A small tank holds flushing solvent under air pressure, and must drain completely through its lowest point.

- Shell above: a stainless cylinder, 150 mm outside, 3 mm wall, butt welded to this part.
- Outlet: a turned socket, 30 mm outside, with a spigot 24 mm in diameter and 3 mm long. It enters from below on the axis and is welded; its shoulder needs a flat seat.
- An M5 earth stud is welded to the underside, 37.5 mm from the axis.
- Pressure: 3 bar, applied and released daily.
- No crevice or puddle where solvent and resin traces could stay.
- The shop has no press tools for this size; 120 a year.

Draining and pressure both ask for a smooth dish. Spinning forms one from a round blank over a simple former, which suits 120 a year. The metal is 3 mm 304, the same as the shell, so the butt weld joins equal walls.

From a flat seat round the outlet the floor rises 7.5 mm over 52.5 mm, a slope of 1 in 7. It turns up through a knuckle of 25 mm inside radius, which avoids a sharp corner that would crack under repeated pressure and trap dirt. About 10 mm of straight wall above it keeps the seam off the bend. The whole dish is 42.5 mm high.

The central hole is 24.2 mm. The socket's 3 mm spigot ends flush with the inside, so no lip holds solvent back. But the 24 mm spigot leaves a gap of 0.1 mm all round, and a weld at the shoulder alone would leave that open to the solvent as a crevice. The spigot's rim is therefore welded to the floor from inside as well, all round, and ground flush before the shell goes on. The model shows the hole bare, since this weld is made with the socket in place.

Treated as a flat, clamped disc, which is harsher than the dish, the edge sees 0.75 × 0.3 × 72² / 3² = 130 MPa, below the 205 MPa yield.

The part in FreeCAD (millimetres):

```python
"""Flush bottom."""

import math

import FreeCAD as App
import Part
from FreeCAD import Vector

TANK_WALL = 3
FLUSH_D = 150
DISH_H, DISH_R = 35, 25


def outline(points):
    """A closed face on the XZ plane; a third number rounds that corner."""
    corners = [Vector(p[0], 0, p[1]) for p in points]
    ends, arcs = [], []
    for k, p in enumerate(points):
        corner = corners[k]
        if len(p) > 2:
            r = p[2]
            a = (corners[k - 1] - corner).normalize()
            b = (corners[(k + 1) % len(corners)] - corner).normalize()
            half = a.getAngle(b) / 2
            start = corner + a * (r / math.tan(half))
            end = corner + b * (r / math.tan(half))
            middle = corner + (a + b).normalize() * (r / math.sin(half) - r)
            ends.append((start, end))
            arcs.append(Part.Arc(start, middle, end).toShape())
        else:
            ends.append((corner, corner))
            arcs.append(None)
    edges = []
    for k, arc in enumerate(arcs):
        edges.append(Part.LineSegment(ends[k - 1][1], ends[k][0]).toShape())
        if arc:
            edges.append(arc)
    return Part.Face(Part.Wire(edges))


def folded(points, t):
    """The section of a folded sheet that lies to the left of the points. Inside radius t, or a point's third number."""
    path = [Vector(p[0], p[1], 0) for p in points]
    ways = [(b - a).normalize() for a, b in zip(path, path[1:])]
    lefts = [Vector(-w.y, w.x, 0) for w in ways]
    first, last = path[0] + lefts[0] * t, path[-1] + lefts[-1] * t
    near, far = [(path[0].x, path[0].y)], [(first.x, first.y)]
    for k in range(1, len(path) - 1):
        r = points[k][2] if len(points[k]) > 2 else t
        turns_left = ways[k - 1].cross(ways[k]).z > 0
        mitre = path[k] + (lefts[k - 1] + lefts[k]) * (t / (1 + lefts[k - 1].dot(lefts[k])))
        near.append((path[k].x, path[k].y, r + t * turns_left))
        far.append((mitre.x, mitre.y, r + t * (not turns_left)))
    return outline(near + [(path[-1].x, path[-1].y), (last.x, last.y)] + far[::-1])


OUTLET_SOCKET_D = 30  # the rim of its spigot is also welded from inside, all round, and ground flush before the shell goes on


def dish_line(d):
    """The outside of a spun bottom: a flat for the outlet, a shallow cone, a knuckle and a short straight."""
    fall = 0.05 * d
    return [(OUTLET_SOCKET_D / 2 - 2.9, 0), (0.15 * d, 0, DISH_R), (d / 2, fall, DISH_R), (d / 2, fall + DISH_H)]


d = FLUSH_D

bottom = folded(dish_line(d), TANK_WALL).revolve(Vector(0, 0, 0), Vector(0, 0, 1), 360)

result = bottom
Part.show(result)
```
